The knee of our boring machine lifts the work table. Below its slab hangs a housing round the lifting gear, which this part forms together with an upright back plate.

Datum: the slab's underside and the machine's middle. The back plate is 344 mm wide and reaches 344 mm down. The housing's front face must lie 112 mm before it.

- A shelf for the gear case fits inside, from 95 to 110 mm down. It carries the lift's 3.3 kN (340 kg x 9.81).
- The handwheel's shaft leaves through the front, 36.8 mm left of the middle and 168 mm down. Its bearing sleeve is 34 mm in diameter and is located by the gear case. The sleeve's 60 mm flange rests on the front, with three M5 screws on a 24 mm radius.
- An air throttle hangs on the front by two M4 screws, 20 mm apart on a line that drops 20° to the right. Their middle is about 124 mm right and 115 mm down.
- The gear reaches 194 mm down. The lift's fixed column, with a nut 46 mm across, comes up under it through the housing's bottom. Grease nipples at 168 mm, at 256 mm and, with the table at its highest, at 283 mm are served from below.

Wood dust everywhere. 150 a year.

The housing must cover the gear, carry its shelf and give the handwheel's sleeve a true face. One sheet of S235, 6 mm thick, is laser-cut and folded to a U, 344 mm wide and 113 mm deep. Its rear edges are welded to the back plate and its top to the slab, which makes a closed tube that stiffens the slab's middle.

It is 298 mm high. That covers the gear by 104 mm, while the open bottom lets a grease gun reach the nipples, the lowest of them 15 mm above the edge.

The shaft's hole is 35 mm, half a millimetre clear of the sleeve all round. The gear case locates the sleeve, and a tight hole here would fight it. This hole and the flange's three threads are therefore machined after welding, in line with the case. The throttle's two threads also wait until then, as the upper one lies only 2 mm under the shelf, where the weld runs.

The flange needs a milled face: welding pulls the sheet, and on the bare sheet the flange would tilt the sleeve in the case. A U 112 mm deep would leave no stock to mill. It is therefore 113 mm deep, and a seat 64 mm across is milled back to the needed 112 mm in the same setting as the hole. Folding and welding can shift the face by half a millimetre or more, so less stock might not clean up. The shelf's weld bridges the extra millimetre, and the throttle hangs that much further forward, which its hoses allow.

Load is no problem: 3,300 N over about 3,300 mm² of wall is 1 N/mm². The 5 mm left under the flange gives six turns of M5, and the throttle's M4 has the full 6 mm, so neither needs nuts inside.

CAD program (OpenSCAD, mm):

```openscad
// Knee box. Its lower edge is at z = 0 and the slab's underside at z = 298.
// x = 0 is the machine's middle; y runs backward from the sleeve's milled seat.
// The constants' heights count from the floor, their y from the front of the machine's body.

$fn = 96;
eps = 0.01;

WALL = 6;
WHEEL_Z = 498;
GEAR_MODULE = 2;
GEAR_HELIX = 45;
PINION_TEETH = 10;
WHEEL_TEETH = 16;
WHEEL_X = -GEAR_MODULE * (PINION_TEETH + WHEEL_TEETH) / 2 / cos(GEAR_HELIX);
WAY_Y = [-68, -40];
SADDLE_Y = WAY_Y[0] - 20;
BOX_HALF = 172;
BOX_FRONT = -200;  // the sleeve's seat
SEAT_D = 64;
SEAT_STOCK = 1;  // the sheet's front face lies so far before the seat
BOX_FOOT = 368;
BOX_BEND = 12;
SLEEVE_SCREWS = [for (a = [90, 210, 330]) [24 * cos(a), 24 * sin(a)]];
KNEE_Z = [666, 722];
THROTTLE = [128, BOX_FRONT - SEAT_STOCK - 9.5, 562];
THROTTLE_TILT = 20;
// x and z of each screw
THROTTLE_SCREWS = [for (u = [-10, 10])
    [THROTTLE[0] + u * cos(THROTTLE_TILT) - 12 * sin(THROTTLE_TILT),
     THROTTLE[2] - u * sin(THROTTLE_TILT) - 12 * cos(THROTTLE_TILT)]];

depth = SADDLE_Y - BOX_FRONT + SEAT_STOCK;

// A hole from the front face, at [x, z]; it goes through the wall unless a depth is given.
module drill(d, point, deep = WALL + eps) {
    translate([point[0], -SEAT_STOCK - eps, point[1]])
        rotate([-90, 0, 0])
            cylinder(d = d, h = deep + eps);
}

// A filled U around the centres of the two bends, open end at y = top.
module tray(radius, top) {
    bend = BOX_BEND + WALL;
    hull()
        for (side = [-1, 1])
            translate([side * (BOX_HALF - bend), bend]) {
                circle(radius);
                translate([-radius, 0])
                    square([2 * radius, top - bend]);
            }
}

// The section of the bent sheet.
module folded() {
    difference() {
        tray(BOX_BEND + WALL, depth);
        tray(BOX_BEND, depth + 1);
    }
}

difference() {
    translate([0, -SEAT_STOCK, 0])
        linear_extrude(KNEE_Z[0] - BOX_FOOT)
            folded();
    // The seat, the shaft's hole and all threads are machined after welding.
    drill(SEAT_D, [WHEEL_X, WHEEL_Z - BOX_FOOT], SEAT_STOCK);
    drill(35, [WHEEL_X, WHEEL_Z - BOX_FOOT]);
    for (p = SLEEVE_SCREWS)
        drill(5, [WHEEL_X + p[0], WHEEL_Z - BOX_FOOT + p[1]]);
    for (p = THROTTLE_SCREWS)
        drill(4, [p[0], p[1] - BOX_FOOT]);
}
```
